Holds the motor of a pusher drone at the open rear end of its foam nacelle.

- Motor, on the plate's front: 35 mm across, 5 mm shaft passing aft. M3 threads in two pairs, 19 mm apart and, at right angles, 25 mm apart. Four 5 mm vents on a 25 mm circle, midway between the threads.
- Mounting ring, also in front: 50 mm outside, 36.5 mm bore, four M3 threads on a 42 mm circle, midway between the motor's pairs. It has slots about 6 mm wide near a 38 mm circle, in line with the pairs. Washers, 0.5 mm thick, lie between.
- The hub's rotating back is 6 mm aft of the motor's face; screw heads are 1.65 mm high.
- Cooling air that has passed the motor leaves here.
- Thrust 25 N forward, torque up to 0.55 N m, 10,000 rpm, a hot motor.
- 500 a year.

Heat and vibration rule out plywood or plastic here, as the screws would work loose. I use 3 mm aluminium 6061, which also spreads the motor's heat into the outgoing air. With 1.65 mm heads on top, 1.35 mm remains to the turning hub.

Thrust presses the plate onto its ring, so the four outer screws mainly resist torque: 0.55 / (4 × 0.021) = 6.5 N each.

A flat disc suits laser cutting, which makes all the openings in one go. It is then tumbled to take off the edges and anodised black. The disc is 50 mm across, flush with the ring.

Four curved windows, 5 mm wide, lie in line with the ring's slots, and four 5 mm holes continue the motor's own vents. Together they open about 400 mm². They sit between the screws, with at least 2.3 mm of metal left everywhere. The screw holes are 3.4 mm, and the centre hole is 8 mm to clear the shaft.

CAD program (CadQuery, mm):

```python
"""Motor plate. Closes the nacelle and carries the motor; the cooling air leaves through its windows."""

import math
import cadquery as cq

MOTOR_HOLES = [(9.5, 0), (-9.5, 0), (0, 12.5), (0, -12.5)]  # M3 in pairs 19 and 25 apart
RING_D = 50
RING_SCREW_R = 21
MOTOR_PLATE_T = 3
MOTOR_VENT_R, MOTOR_VENT_D = 12.5, 5
PLATE_WINDOW_R, PLATE_WINDOW_ANGLE, PLATE_WINDOW_W = 19.25, 36, 5
RING_SCREWS = [(x * RING_SCREW_R / math.sqrt(2), y * RING_SCREW_R / math.sqrt(2)) for x, y in ((1, 1), (-1, 1), (-1, -1), (1, -1))]


def arc_slot(radius, middle, angle, width, height):
    def point(r, a, along=0):
        a = math.radians(a)
        return (r * math.cos(a) - along * math.sin(a), r * math.sin(a) + along * math.cos(a))

    start, end = middle - angle / 2, middle + angle / 2
    inner, outer = radius - width / 2, radius + width / 2
    return (
        cq.Workplane("XY")
        .moveTo(*point(outer, start))
        .threePointArc(point(outer, middle), point(outer, end))
        .threePointArc(point(radius, end, width / 2), point(inner, end))
        .threePointArc(point(inner, middle), point(inner, start))
        .threePointArc(point(radius, start, -width / 2), point(outer, start))
        .close()
        .extrude(height)
    )


plate = (
    cq.Workplane("XY")
    .circle(RING_D / 2)
    .extrude(MOTOR_PLATE_T)
    .faces(">Z")
    .workplane(origin=(0, 0, 0))
    .hole(2 * 4)
    .pushPoints(MOTOR_HOLES + RING_SCREWS)
    .hole(2 * 1.7)
    .polarArray(MOTOR_VENT_R, 45, 360, 4)
    .hole(MOTOR_VENT_D)
)
for middle in range(0, 360, 90):
    plate = plate.cut(arc_slot(PLATE_WINDOW_R, middle, PLATE_WINDOW_ANGLE, PLATE_WINDOW_W, MOTOR_PLATE_T))

result = plate
```
